We need the core of a cart's drive wheel. Finished, the wheel is 150 mm in diameter and 50 mm wide, with an 8 mm polyurethane tread moulded onto the core.

It bolts to a hub gearbox. The output face has a 32 mm spigot, 5 mm long, and six M6 threads on a 44 mm circle. This face lies 8 mm outboard of the wheel's mid-plane. Inboard of it the gearbox's nose, 64 mm in diameter, reaches into the wheel, and so do the heads of its fixing screws, which lie within an 88 mm circle.

The wheel carries up to 2.5 kN and passes 69 N m at peak. It runs at 150 rpm on dry concrete. Yearly need: 400. Price matters more than weight here.

The gearbox reaches into the wheel, so the core is a rim with an offset web and an open inboard side. The rim is 134 mm outside, which leaves the 8 mm tread, and 120 mm inside. That clears the screw heads by 16 mm all round.

The web is 8 mm thick and starts 8 mm outboard of the middle, on the gearbox's face. A 32 mm bore centres it, with a 1 mm lead-in for the spigot. Six 6.6 mm holes take the screws. At peak torque each one answers for 69 / 0.022 / 6 = 520 N, which the clamped faces hold by friction.

Turning this from solid bar would cut away most of the metal. At 400 a year a simple sand-casting pattern is cheap, and grey iron is stiff and machines well. The casting is turned all over, so that the tread runs true to the bore, and drilled in a jig.

The part in CadQuery (millimetres):

```python
"""Wheel core."""

import cadquery as cq

WHEEL_D = 150
WHEEL_W = 50
TREAD_T = 8
RIM_BORE, WEB_AT, WEB_T, WHEEL_PILOT, WHEEL_PCD = 120, 8, 8, 32, 44
LEAD_IN = 1
CLEAR = {3: 3.4, 4: 4.5, 5: 5.5, 6: 6.6, 8: 9, 10: 11}  # ISO 273 medium


def turned(*points):
    """A round piece about z, from the (diameter, z) pairs of half its section."""
    section = cq.Workplane("XZ").polyline([(d / 2, z) for d, z in points]).close()
    return section.revolve(360, (0, 0, 0), (0, 1, 0))


half, outside = WHEEL_W / 2, WHEEL_D - 2 * TREAD_T
core = turned(
    (RIM_BORE + 2 * LEAD_IN, -half),
    (outside, -half),
    (outside, half),
    (RIM_BORE + 2 * LEAD_IN, half),
    (RIM_BORE, half - LEAD_IN),
    (RIM_BORE, WEB_AT + WEB_T),
    (WHEEL_PILOT, WEB_AT + WEB_T),
    (WHEEL_PILOT, WEB_AT + LEAD_IN),
    (WHEEL_PILOT + 2 * LEAD_IN, WEB_AT),
    (RIM_BORE, WEB_AT),
    (RIM_BORE, -half + LEAD_IN),
)
core = (
    core.copyWorkplane(cq.Workplane("XY", origin=(0, 0, WEB_AT + WEB_T)))
    .polarArray(WHEEL_PCD / 2, 0, 360, 6)
    .hole(CLEAR[6])
)

result = core
```
